With a palm-side half, this back half of a demonstration hand's palm holds four fingers, a thumb pivot and the forearm's head. From the forearm axis at the wrist (X to fingers, Y to thumb, Z to back), the finger pins lie at (78.5, 22.4, 11), (81, 3.8, 12.5), (78, −14, 12.5) and (73.5, −34, 7.5). Their roots, turned 0, 6, 16 and 25.5° toward the little finger, end 15.5 mm behind in T-shaped tabs, 6.8 mm wide at the neck and 8.8 mm at the head. The head is 14 mm square, with a flange 21 mm high at X 2 to 5. The thumb's 8.6 mm pivot turns 72° about a level axis through (37, 35, −1), 25° from Y toward the wrist. Its 13 mm boss has a lug, 3 mm wide and 4 mm long along the axis, that reaches 9.5 mm out from it, stops the swing at both ends and keeps the pivot in. A handshake presses 20 N on the back; each finger's cord pulls up to 38 N. The cords cross the palm in 1.6 mm liners, the thumb's into its hollow pivot. A sensing sheet covers the back, fed by two 1.1 mm leads and two 1.3 mm thermistors from inside. Five a year.

The parting between the halves decides the shape. It starts on the forearm axis and climbs 1 in 8, so it is 10 mm up at X 80 and cuts through the finger tabs. Everything can then be laid in from the palm side, except the index finger's liner, which is threaded through a 2.4 mm eye in a screw's post. At the thumb it steps to the pivot's axis, and each half forms half of the 9 mm bearing.

The cords press the finger roots into the palm, onto the ends of their T-shaped sockets, whose shoulders hold against a pull on a finger. Sockets for tabs and head have 0.15 mm of play, which epoxy fills, so the fingers do not rattle.

Free curves cost nothing extra in powder-printed PA12, and a mould for five a year would. The wall round the hollow is 1.6 mm, but only 1 mm behind a small notch in the thumb-side edge at the wrist. Six screws come from the palm side, out of sight, with 5.1 mm of thread in this half.

Four low ridges carry the sheet, with furrows up to about 1 mm deep between them. A 3 mm hole at the wrist lets both leads up, and two 1.6 mm holes take the thermistors.

CAD program (FreeCAD, mm):

```python
"""Back shell."""

import math
import FreeCAD as App
import Part
from FreeCAD import Vector

PLAY, SNUG, WALL = 0.25, 0.15, 1.6  # a side, for printed pieces that slide or sit; their wall
LINER_D = 1.6
LEAD_HOLE = 1.6
KNUCKLE_L = 10
KNUCKLE_FLAT = (9.8, -6.2)  # the palm's face behind a knuckle, to each side of it
TAB_NECK, TAB_HEAD, TAB_Z = (3, 6.8), (2.5, 8.8), (-4.4, 4.5)  # length and width; underside and top from the passage
TAB_X = -KNUCKLE_L - TAB_NECK[0] - TAB_HEAD[0]
PASSAGE_Z, PASSAGE_L, PASSAGE_W, PASSAGE_H = -2.8, 10, 4.4, 6.2  # from a knuckle's tab through the shells into the palm
FINGER_ROLL, LITTLE_ROLL = 35, 42
DIGITS = {  # pin, spread, pitch, roll
    "index": ((78.5, 22.4, 11), 0, 0, FINGER_ROLL),
    "middle": ((81, 3.8, 12.5), -6, 0, FINGER_ROLL),
    "ring": ((78, -14, 12.5), -16, 0, FINGER_ROLL),
    "little": ((73.5, -34, 7.5), -25.5, 0, LITTLE_ROLL),
    "thumb": ((43.4, 39.5, -3.7), 33, 20, -72),
}
FINGERS = list(DIGITS)[:4]
SWIVEL_BACK, SWIVEL_ANGLE, OPPOSE = 8, 25, 72  # behind the thumb's pin; from Y toward the wrist; range
BOSS_R = 6.5
BOSS_SEAT = -9
PIVOT_SEAT = 9
PIVOT_END = -19
LUG_R, LUG_W, LUG_H, LUG_HEADING = 9.5, 3, 4, 170
BEARING_X, BEARING_SCREW, THUMB_ROOM, MOUND_END = (-13.2, 8), (-9.8, -13), 8.2, 1.5
POST_D, POST_Z = 8.4, -23.5  # a screw's boss, round which the thumb's liner turns into the pivot
DRAPE = App.Placement(Vector(0, 0, 16.4), App.Rotation(0, -3, 3))
WIRE_HOLE, WIRE_HOLE_D = (8, 0), 3  # where the cores come up
HAND_BEADS = [(40, 2), (46, 2)]
PALM_STEP = 10
PALM_ROWS = [
    [(-17, 0), (-14, 10), (-7, 15), (-1, 16), (6, 15), (11, 13), (15, 8), (17, 0), (14, -10), (6, -15), (-5, -15), (-14, -10)],
    [(-18, 0), (-15, 10), (-8, 15), (-1, 16), (7, 16), (12, 13), (16, 8), (18, 0), (15, -10), (6, -15), (-5, -15), (-15, -10)],
    [(-21, 1), (-17, 11), (-9, 16), (0, 17), (9, 17), (15, 13), (23, 8), (29, -2), (22, -10), (9, -13), (-5, -12), (-17, -9)],
    [(-25, 2), (-21, 11), (-11, 16), (0, 17), (11, 18), (21, 13), (32, 8), (38, -2), (30, -10), (14, -11), (-4, -9), (-20, -8)],
    [(-29, 4), (-24, 12), (-13, 17), (1, 18), (14, 19), (26, 12), (41, 7), (47, -2), (38, -9), (19, -9), (-3, -7), (-23, -5)],
    [(-33, 5), (-28, 13), (-14, 17), (1, 19), (17, 19), (28, 13), (41, 7), (50, -1), (38, -6), (19, -6), (-3, -3), (-27, -3)],
    [(-37, 6), (-32, 14), (-16, 18), (2, 19), (19, 19), (27, 15), (33, 10), (36, 4), (30, -1), (16, -1), (-4, -1), (-31, -2)],
    [(-40, 7), (-34, 15), (-17, 19), (2, 19), (21, 18), (26, 16), (29, 12), (30, 8), (26, 3), (15, 2), (-5, 2), (-34, 0)],
    [(-43, 8), (-35, 15), (-18, 19), (2, 19), (21, 18), (26, 16), (29, 12), (30, 8), (26, 4), (15, 4), (-5, 4), (-35, 2)],
]
FURROWS = [0, 0, 0.5, 0.8, 1, 1.2, 1.2, 1.2, 1]  # between the four ridges of the back
PARTING = 1 / 8  # the parting's rise toward the fingers
ROOM_PLAN = [(8, -30), (51, -42), (58, -23), (58, -12), (63, 2), (60, 28), (47, 30), (28, 50), (8, 30)]
WEB = [(47, 60), (47, 37), (52, 31.5, 8), (63, 30.5)]  # the shells' edge between thumb and index finger; a third number rounds that corner
RECESS = (2.5, 7, 12, 7.6)  # a blind notch in the thumb-side edge at the wrist: X from and to, least Y, least Z
PALM_SCREWS, PALM_BOSS, PALM_SEAT = [(4.5, -11.2), (4.5, 11.2), (54, -14), (58, 16)], 6.8, 4.4
EYE_Z, EYE_D = 7.5, 2.4  # the index finger's liner passes through the post
HEAD_X, HEAD_FLANGE, HEAD_H = 8, (2, 5), 21
NECK = 14
PALM_SCREW = (2.2, 9.5, 4.2)
PILOT = 0.8


def outline(corners):
    """A polygon's face."""
    return Part.Face(Part.makePolygon([Vector(*c) for c in [*corners, corners[0]]]))


def block(xs, ys, zs):
    return Part.makeBox(xs[1] - xs[0], ys[1] - ys[0], zs[1] - zs[0], Vector(xs[0], ys[0], zs[0]))


def bar(a, b, d, end_d=None):
    """A round bar, cone or hole from a to b."""
    a, b = Vector(*a), Vector(*b)
    way = b - a
    if end_d:
        return Part.makeCone(d / 2, end_d / 2, way.Length, a, way)
    return Part.makeCylinder(d / 2, way.Length, a, way)


def joined(shapes):
    return shapes[0].multiFuse(shapes[1:]).removeSplitter()


def placed(shape, place):
    return shape.transformed(place.toMatrix())


def both(width):
    return -width / 2, width / 2


def polar(r, degrees):
    return r * math.cos(math.radians(degrees)), r * math.sin(math.radians(degrees))


def turned(point, degrees):
    (x, y), (c, s) = point, polar(1, degrees)
    return x * c - y * s, x * s + y * c


def at(place, *point):
    return place.multVec(Vector(*point))


def knuckle_place(digit, rolled=True):
    pin, spread, pitch, roll = DIGITS[digit]
    return App.Placement(Vector(*pin), App.Rotation(spread, pitch, roll * rolled))


def knuckle_tab(roll, gap):
    """The socket of the tab that the palm shells trap, and the passage behind it; it stands square to their parting."""
    neck, (low, high) = TAB_X + TAB_HEAD[0], (TAB_Z[0] - gap, TAB_Z[1] + gap)
    parts = [block((TAB_X - PASSAGE_L, TAB_X), both(PASSAGE_W), both(PASSAGE_H))]
    for x0, x1, wide in ((neck, 1 - KNUCKLE_L, TAB_NECK[1]), (TAB_X - gap, neck + gap, TAB_HEAD[1])):
        y, lead = wide / 2 + gap, wide / 5
        half = [(y - lead, low), (y, low + lead), (y, high - lead), (y - lead, high)]
        corners = [*half, *[(-y, z) for y, z in half[::-1]]]
        parts.append(outline([(x0, y, z) for y, z in corners]).extrude(Vector(x1 - x0, 0, 0)))
    return placed(joined(parts), App.Placement(Vector(0, 0, PASSAGE_Z), App.Rotation(0, 0, -roll)))


THUMB = knuckle_place("thumb")
SWIVEL = App.Placement(
    at(THUMB, -SWIVEL_BACK, 0, 0),
    App.Rotation(Vector(*polar(1, SWIVEL_ANGLE), 0), Vector(0, 0, -1), Vector(*polar(1, SWIVEL_ANGLE + 90), 0), "ZXY"),
)
THUMB_HEADING = DIGITS["thumb"][2]


def on_hand(x, y):
    """A point on the underside of the hand's sheet."""
    return at(DRAPE, x, y, 0)


def refined(points, closed):
    """Twice as many points on a smooth curve through the given ones."""
    if closed:
        p = [points[-1], *points, *points[:2]]
    else:
        p = [points[0] * 2 - points[1], *points, points[-1] * 2 - points[-2]]
    out = [q for a, b, c, d in zip(p, p[1:], p[2:], p[3:]) for q in (b, ((b + c) * 9 - a - d) * (1 / 16))]
    return out if closed else [*out, points[-1]]


def palm_grid():
    """Point and outward normal all over the palm: two rows to each section, four points to each of its own."""
    rows = [refined([Vector(k * PALM_STEP, y, z) for y, z in row], True) for k, row in enumerate(PALM_ROWS)]
    rows = [refined([p - Vector(0, 0, furrow * (j in (3, 5, 7))) for j, p in enumerate(row)], True) for row, furrow in zip(rows, FURROWS)]
    rows = list(zip(*(refined(line, False) for line in zip(*rows))))
    along = lambda i, j: rows[min(i + 1, len(rows) - 1)][j] - rows[max(i - 1, 0)][j]
    return [[(p, along(i, j).cross(row[(j + 1) % len(row)] - row[j - 1]).normalize()) for j, p in enumerate(row)] for i, row in enumerate(rows)]


def palm_body(grow=0):
    sections = []
    for row in palm_grid():
        points = [p + Vector(0, n.y, n.z) * (grow / (1 - n.x ** 2)) for p, n in row[-8:] + row[:-8]]
        curve = Part.BSplineCurve()
        curve.interpolate(Points=points, PeriodicFlag=True, Parameters=[float(i) for i in range(len(points) + 1)])
        sections.append(Part.Wire([curve.toShape()]))
    return Part.makeLoft(sections, True, False, False, 8)


def parting_z(x):
    return x * PARTING


def knuckle_line():
    """The palm's front in plan: a flat behind each finger's knuckle."""
    flats = []
    for f in FINGERS:
        for y in (KNUCKLE_FLAT[0], -20 if f == "little" else KNUCKLE_FLAT[1]):
            p = at(knuckle_place(f, False), -KNUCKLE_L - SNUG, y, 0)
            flats.append((p.x, p.y))
    return [(-1, 60), *[c[:2] for c in WEB], *flats, (-1, flats[-1][1])]


def thumb_fan(z, start, sides):
    """What the thumb sweeps as it is swung, from this far out and this far to each side of it."""
    first, last, far = THUMB_HEADING, THUMB_HEADING + OPPOSE, 40
    middle = turned((start / math.cos(math.radians(OPPOSE / 2)), 0), first + OPPOSE / 2)
    corners = [turned((start, -sides[0]), first), turned((far, -sides[0]), first), turned((far, 0), first + OPPOSE / 2),
               turned((far, sides[1]), last), turned((start, sides[1]), last), middle]
    return outline([(x, y, z) for x, y in corners])


def thumb_room():
    """The pivot's bearing, the lug's pocket, and the room in which the thumb swings and bends."""
    first, last, far = LUG_HEADING, LUG_HEADING + OPPOSE, 2 * LUG_R
    corners = [turned((0, -LUG_W / 2), first), turned((far, -LUG_W / 2), first),
               turned((far, LUG_W / 2), last), turned((0, LUG_W / 2), last)]
    lug = outline([(x, y, BOSS_SEAT) for x, y in corners]).extrude(Vector(0, 0, LUG_H + PLAY))
    room = joined([
        bar((0, 0, PIVOT_END - 0.2), (0, 0, BOSS_SEAT), PIVOT_SEAT),
        bar((0, 0, BOSS_SEAT), (0, 0, 20), 2 * (BOSS_R + PLAY)),
        thumb_fan(BOSS_SEAT, 0, (BOSS_R + 0.4,) * 2).extrude(Vector(0, 0, 30)),
        thumb_fan(BOSS_SEAT + LUG_H + WALL, 0, (THUMB_ROOM,) * 2).extrude(Vector(0, 0, 30)),
        thumb_fan(PIVOT_END + WALL, 8.5, (5, 11)).extrude(Vector(0, 0, BOSS_SEAT - PIVOT_END - WALL)),
        block((-20, 30), both(60), (MOUND_END, 30)),
        lug.common(bar((0, 0, BOSS_SEAT), (0, 0, 0), 2 * (LUG_R + 0.4))),
    ])
    return placed(room, SWIVEL)


POST_X = -(POST_D + LINER_D) / 2
POST = at(SWIVEL, POST_X, 0, POST_Z)


def thumb_block(below):
    """The solid end of the thumb's mound, and the post, from the back of the hand to this far below the swivel's axis."""
    ys = (-30, below)
    parts = [
        block(BEARING_X, ys, (PIVOT_END, 20)),
        block((0, 40), ys, (BOSS_SEAT - WALL, 20)),
        block((POST_X - POST_D / 2 + 0.5, POST_X), ys, (POST_Z, PIVOT_END)),
        bar((POST_X, ys[0], POST_Z), (POST_X, ys[1], POST_Z), POST_D),
    ]
    if below:  # the wall round the room in which the thumb bends
        parts.append(block((0, 40), (-3.5, below), (PIVOT_END, 0)))
    return placed(joined(parts), SWIVEL)


def palm_screws():
    """Where each screw crosses the parting, which steps down to the swivel's axis at the thumb."""
    return [*(Vector(x, y, parting_z(x)) for x, y in PALM_SCREWS), POST, at(SWIVEL, BEARING_SCREW[0], 0, BEARING_SCREW[1])]


def palm_hollow():
    """Both shells as one, with the room for what they hold."""
    room = outline(ROOM_PLAN).extrude(Vector(0, 0, 60)).translated(Vector(0, 0, -30))
    room = room.cut(thumb_block(30))
    room = room.cut(placed(block(both(300), both(300), (MOUND_END - WALL, 150)), SWIVEL))
    for x, y in PALM_SCREWS[2:]:
        room = room.cut(bar((x, y, -30), (x, y, 30), PALM_BOSS))
    room = room.common(palm_body(-WALL))

    part = outline(knuckle_line()).extrude(Vector(0, 0, 60)).translated(Vector(0, 0, -30))
    for x, y, r in [c for c in WEB if len(c) > 2]:
        part = part.makeFillet(r, [e for e in part.Edges if (e.CenterOfMass - Vector(x, y, 0)).Length < 0.01])
    part = part.cut(thumb_room())
    for f in FINGERS:
        part = part.cut(placed(knuckle_tab(DIGITS[f][3], SNUG), knuckle_place(f)))
    part = part.cut(joined([
        block((-1, HEAD_X + 1), both(NECK + 2 * SNUG), both(NECK + 2 * SNUG)),
        block((HEAD_FLANGE[0] - SNUG, HEAD_FLANGE[1] + SNUG), both(NECK + 2 * SNUG), both(HEAD_H + 2 * SNUG)),
    ]))
    way = screw_way(PALM_SEAT, PALM_SCREW)
    for point in palm_screws():
        part = part.cut(way.translated(point))
    return part.common(palm_body()).cut(room)


def screw_way(seat, screw):
    """Counterbore and clearance under a joint face at Z = 0, pilot hole over it."""
    d, length, head = screw
    pilot, tip = round(PILOT * d, 1) / 2, length - seat + 1
    corners = [(0, -50), (head / 2 + PLAY, -50), (head / 2 + PLAY, -seat), (d / 2 + 0.15, -seat), (d / 2 + 0.15, 0.25),
               (pilot, 0.6), (pilot, tip), (0, tip)]
    return outline([(x, 0, z) for x, z in corners]).revolve(Vector(0, 0, 0), Vector(0, 0, 1), 360)


def palm_side():
    """All that is the palm shell's: below the parting, and below the swivel's axis at the thumb."""
    corners = [(-10, -60), (100, -60), (100, 70), (-10, 70)]
    side = outline([(x, y, parting_z(x)) for x, y in corners]).extrude(Vector(0, 0, -50))
    return side.cut(thumb_block(0))


def lead_ways():
    """Where the cores and the thermistors come up to the skin."""
    return [bar(on_hand(*spot) - Vector(0, 0, 5), on_hand(*spot), WIRE_HOLE_D if spot is WIRE_HOLE else LEAD_HOLE)
            for spot in (WIRE_HOLE, *HAND_BEADS)]


EYE_WAY = Vector(*polar(1, SWIVEL_ANGLE), 0)
EYE = Vector(POST.x, POST.y, EYE_Z)

part = palm_hollow().cut(palm_side())
for way in (1, -1):
    part = part.cut(bar(EYE, EYE + EYE_WAY * (way * (POST_D / 2 + 0.5)), EYE_D, end_d=EYE_D + 0.8))
for lead in lead_ways():
    part = part.cut(lead)
part = part.cut(block(RECESS[:2], (RECESS[2], 20), (RECESS[3], 20)))

result = part.removeSplitter()
Part.show(result)
```
